- Watertight body for a camera that looks down from an underwater vehicle, at 10 m depth and 0 to 40 °C.
- Datum: the nose face, distances towards the tail.
- Window: 33.95 across, 6 thick, sealed by a 34 x 1.5 O-ring on its rim. A screwed ring with an M42 x 1.5 inside thread holds it from the front.
- Camera module: board 28.6 across, 18 tall with its lens towards the window; parts and cable behind it need a bore of about 24.
- Cable gland at the tail: M12 x 1.5, 8 long, on a flat seal of 15.
- Holder: bore 42.2, 19 tall, centred 63 from the nose, with one M4 set screw. The picture must not turn, nor the camera drop out.
- Two a year.

All its neighbours are round, so the body is turned from PVC bar, which doesn't corrode and needs no coating. It is 42 across and 74 long. With a 24 bore the wall is 9. Between the window's groove and the outer thread just under 2 is left, and even there the hoop stress at 10 m is only about 1 MPa.

The window's seat is 5.8 deep, so the 6 mm pane stands 0.2 proud and the ring presses on the pane, not on the housing. A groove of 36.35 squeezes the O-ring by 20%. Water loads the pane inward with 91 N, onto a shoulder down to the 29 bore. The module rests on the next step, 26 deep, with its lens 2.2 behind the pane.

The end wall is 11 thick and threaded right through for the gland. A milled keyway, 8 x 4.2 and 3.5 deep, takes the tip of the set screw: it stops turning and dropping, where a screw on smooth plastic could slip.

The model, in CadQuery:

```python
"""Down camera housing. The nose face is z = 0 and looks up, so distances towards the tail are negative z."""

import cadquery as cq

DOWN_CAMERA = (-425, 47, -78)
CAMERA_D = 42
DOWN_CAMERA_L = 74
NOSE_THREAD = 10
NOSE_RELIEF = 3.15
NOSE_RELIEF_D = 39.6
PANE_SEAT_D = 34.1
PANE_SEAT = 5.8
PANE_GROOVE_D, PANE_GROOVE_W, PANE_GROOVE_Z = 36.35, 2, -3  # for an O-ring 34 x 1.5
MODULE_BORE, MODULE_SEAT, CABLE_BORE, END_WALL = 29, 26, 24, 10
GLAND_D = 12
BOOM_Z = -15
KEYWAY_L, KEYWAY_W, KEYWAY_FLOOR, KEYWAY_AHEAD = 8, 4.2, 17.5, 1  # takes the tip of the screw that keeps a camera upright
DOWN_KEYWAY_Z = DOWN_CAMERA[2] - BOOM_Z + KEYWAY_AHEAD
DOWN_TAIL = [(CAMERA_D, 1 - DOWN_CAMERA_L), (CAMERA_D - 2, -DOWN_CAMERA_L)]
X = cq.Vector(1, 0, 0)
Z = cq.Vector(0, 0, 1)


def keyway(plane):
    """The slot in a camera's side, along x."""
    return cq.Workplane(plane).slot2D(KEYWAY_L, KEYWAY_W)


length = DOWN_CAMERA_L
cone = 1
tail = DOWN_TAIL
keyway_z = DOWN_KEYWAY_Z

r, seat, groove = CAMERA_D / 2, PANE_SEAT_D / 2, PANE_GROOVE_D / 2
upper, lower, floor = PANE_GROOVE_Z + PANE_GROOVE_W / 2, PANE_GROOVE_Z - PANE_GROOVE_W / 2, cone + END_WALL - length
slot = keyway(cq.Plane(origin=(KEYWAY_FLOOR, 0, keyway_z), xDir=Z, normal=X)).extrude(r)

housing = (
    cq.Workplane("XZ")
    .polyline([(seat + 0.3, 0), (r - 1, 0), (r, -1), (r, -NOSE_THREAD), (NOSE_RELIEF_D / 2, -NOSE_THREAD), (NOSE_RELIEF_D / 2, -NOSE_THREAD - NOSE_RELIEF),
               (r, -NOSE_THREAD - NOSE_RELIEF), *((d / 2, z) for d, z in tail), (0, -length), (0, floor), (CABLE_BORE / 2, floor),
               (CABLE_BORE / 2, -MODULE_SEAT), (MODULE_BORE / 2, -MODULE_SEAT), (MODULE_BORE / 2, -PANE_SEAT), (seat, -PANE_SEAT), (seat, lower),
               (groove, lower), (groove, upper), (seat, upper), (seat, -0.6)])
    .close()
    .revolve(360, (0, 0, 0), (0, 1, 0))
    .cut(slot)
    .faces("<Z")
    .workplane(origin=(0, 0, -length))
    .hole(GLAND_D, cone + END_WALL)
)

result = housing
```
